The base houses the waist servo of a robot arm and stands on the deck, taking 0.6 N·m of tilt. From the waist axis, front at −x, four M3 deck screws come from below at (−30.3, ±25.4) and (67.5, ±39.5). The servo's case is 40.4 × 20 mm, its middle at x = −10.1; its ears rest 31.5 mm above the deck, with screws at x = −34.9 and 14.6, y = ±5, and 26.7 mm of case below. Its lead leaves rearward. A 3 mm D-shaped lid, 45 mm in radius and reaching to x = 73, finishes 48 mm up; its six screws are above the deck screws and at (30.3, ±25.4). Four turntable screws with 6 mm heads, at (±14.5, ±14.5), are driven from underneath. Grommets limit the base to 98 mm wide and x = 76. Five a year.

I print the base in PLA, floor down, so that the servo seats and the lid's ledge are both top faces and their heights are accurate.

It is a D-shaped shell with 1.8 mm walls, 122 × 94 mm, following the lid. The ledge under the lid grows out of the wall by 1.5 mm over 3 mm of height, so it prints without support. Six 9 mm posts, webbed to the wall, take the lid's screws. Four of them also hold M3 heat-set inserts at the bottom, since the deck screws will be undone for service.

Two pillars carry the servo's ears at 31.5 mm. The case ends 3 mm above the floor. A slot through the rear pillar and a 10 × 5 mm opening in the rear wall let the lead out. Four 8 mm holes in the floor pass the turntable's screws and their driver.

The model, in FreeCAD:

```python
"""Base."""

import math
import FreeCAD as App
import Part
from FreeCAD import Vector

SLIP = 0.25  # a side, round a bought part in a printed pocket
WALL = 1.8  # printed shells and covers
EDGE = 0.6  # chamfer on outer edges and lead-ins
EAR_PILOT = 2.2
LID_SCREW = (3, 12)
LID_PILOT = 2.2
INSERT_D, INSERT_L = 4, 4  # M3 heat-set insert


class BIG:
    length, width, axis = 40.4, 20, 10.1
    hole_x, hole_y = 49.5, (-5, 5)
    lead = 4.4
    horn_top = 16.6


BASE_R = 47
BASE_BACK = 75
BASE_CORNER = 5
BASE_H = 48
LID_T = 3
LID_LEDGE = 1.5
TRACK_H = 0.8  # the track is a raised ring on the lid, on which the turntable lies
POST_D, POST_R, POST_ANGLE, POST_WEB = 9, 39.5, 40, 3
POST_X, POST_Y = POST_R * math.cos(math.radians(POST_ANGLE)), POST_R * math.sin(math.radians(POST_ANGLE))
BASE_POSTS = [(x, s * y) for s in (-1, 1) for x, y in ((-POST_X, POST_Y), (BASE_BACK - BASE_R + POST_R, POST_R))]
LID_POSTS = [*BASE_POSTS, (POST_X, -POST_Y), (POST_X, POST_Y)]  # four of them hold the lid down round the track
PILLAR_L, BASE_LEAD_Z, BASE_LEAD_HOLE = 9, 9, (10, 5)
KEEPER_PITCH = 29
KEEPER_ACCESS = 8
KEEPER_SCREWS = [(sx * KEEPER_PITCH / 2, sy * KEEPER_PITCH / 2) for sx in (-1, 1) for sy in (-1, 1)]
SPLINE_FLOAT = 0.7  # the waist horn has no centre screw: it stands this far up its spline, which centres and turns it, and takes up the heights' scatter
TABLE_Z = BASE_H + TRACK_H  # the turntable's underside, above the deck


def cylinders(spots, d, z, height):
    return [Part.makeCylinder(d / 2, height, Vector(x, y, z)) for x, y in spots]


def servo_middle(servo):
    return servo.axis - servo.length / 2


def ear_holes(servo):
    return [(servo_middle(servo) + s * servo.hole_x / 2, y) for s in (-1, 1) for y in servo.hole_y]


def servo_window(servo, z, height, notch):
    """The opening for a servo's case, about the output's axis; the notch lets the lead pass."""
    length, width = servo.length + 2 * SLIP, servo.width + 2 * SLIP
    case = Part.makeBox(length, width, height, Vector(servo_middle(servo) - length / 2, -width / 2, z))
    lead = Part.makeBox(2 * notch, servo.lead, height, Vector(servo.axis - notch, -servo.lead / 2, z))
    return case.fuse(lead).removeSplitter()


WAIST_SERVO = Vector(0, 0, TABLE_Z - BIG.horn_top - SPLINE_FLOAT)


def base_outline(inset=0, z=0):
    r, back, corner = BASE_R - inset, BASE_BACK - inset, BASE_CORNER - inset
    x, y = back - corner, r - corner
    k = corner * math.sqrt(0.5)
    return Part.Wire([
        Part.Arc(Vector(0, r, z), Vector(-r, 0, z), Vector(0, -r, z)).toShape(),
        Part.LineSegment(Vector(0, -r, z), Vector(x, -r, z)).toShape(),
        Part.Arc(Vector(x, -r, z), Vector(x + k, -y - k, z), Vector(back, -y, z)).toShape(),
        Part.LineSegment(Vector(back, -y, z), Vector(back, y, z)).toShape(),
        Part.Arc(Vector(back, y, z), Vector(x + k, y + k, z), Vector(x, r, z)).toShape(),
        Part.LineSegment(Vector(x, r, z), Vector(0, r, z)).toShape(),
    ])


seat, ears = BASE_H - LID_T, WAIST_SERVO.z

base = Part.Face(base_outline()).extrude(Vector(0, 0, BASE_H))
base = base.makeChamfer(EDGE, [e for e in base.Edges if e.CenterOfMass.z > BASE_H - 0.01])
room = ((WALL, WALL), (seat - 3 * LID_LEDGE, WALL), (seat - LID_LEDGE, WALL + LID_LEDGE), (seat, WALL + LID_LEDGE))
base = base.cut(Part.makeLoft([base_outline(inset, z) for z, inset in room], True, True))  # the lid's ledge grows out of the wall
base = base.cut(Part.Face(base_outline(WALL, seat)).extrude(Vector(0, 0, LID_T)))
base = base.removeSplitter()

# posts, webbed to the wall
posts = []
for x, y in LID_POSTS:
    web = Part.makeBox(BASE_R - math.hypot(min(x, 0), y) - WALL / 2, POST_WEB, seat, Vector(0, -POST_WEB / 2, 0))
    post = Part.makeCylinder(POST_D / 2, seat).fuse(web)
    post.rotate(Vector(0, 0, 0), Vector(0, 0, 1), math.degrees(math.atan2(y, min(x, 0))))
    post.translate(Vector(x, y, 0))
    posts.append(post)
base = base.multiFuse(posts).removeSplitter()

# pillars under the waist servo's ears
pillar_length = BIG.length + 2 * PILLAR_L
pillars = Part.makeBox(pillar_length, BIG.width, ears, Vector(servo_middle(BIG) - pillar_length / 2, -BIG.width / 2, 0))
pillars = pillars.makeFillet(2, [e for e in pillars.Edges if e.BoundBox.ZLength > 1])
base = base.fuse(pillars).removeSplitter()

base = base.cut(servo_window(BIG, WALL, ears, PILLAR_L))
base = base.cut(cylinders(ear_holes(BIG), EAR_PILOT, ears - 9, 9))
base = base.cut(cylinders(LID_POSTS, LID_PILOT, seat - LID_SCREW[1], LID_SCREW[1]))
base = base.cut(cylinders(BASE_POSTS, INSERT_D, 0, INSERT_L + 2.5))
base = base.cut(cylinders(KEEPER_SCREWS, KEEPER_ACCESS, 0, WALL))

# the waist lead leaves at the rear
slot_l, slot_w = BASE_LEAD_HOLE
straight = slot_l - slot_w
slot = Part.makeBox(WALL, slot_w, straight, Vector(BASE_BACK - WALL, -slot_w / 2, BASE_LEAD_Z - straight / 2))
slot = slot.multiFuse([
    Part.makeCylinder(slot_w / 2, WALL, Vector(BASE_BACK - WALL, 0, BASE_LEAD_Z + s * straight / 2), Vector(1, 0, 0))
    for s in (-1, 1)]).removeSplitter()
base = base.cut(slot)

result = base.removeSplitter()
Part.show(result)
```
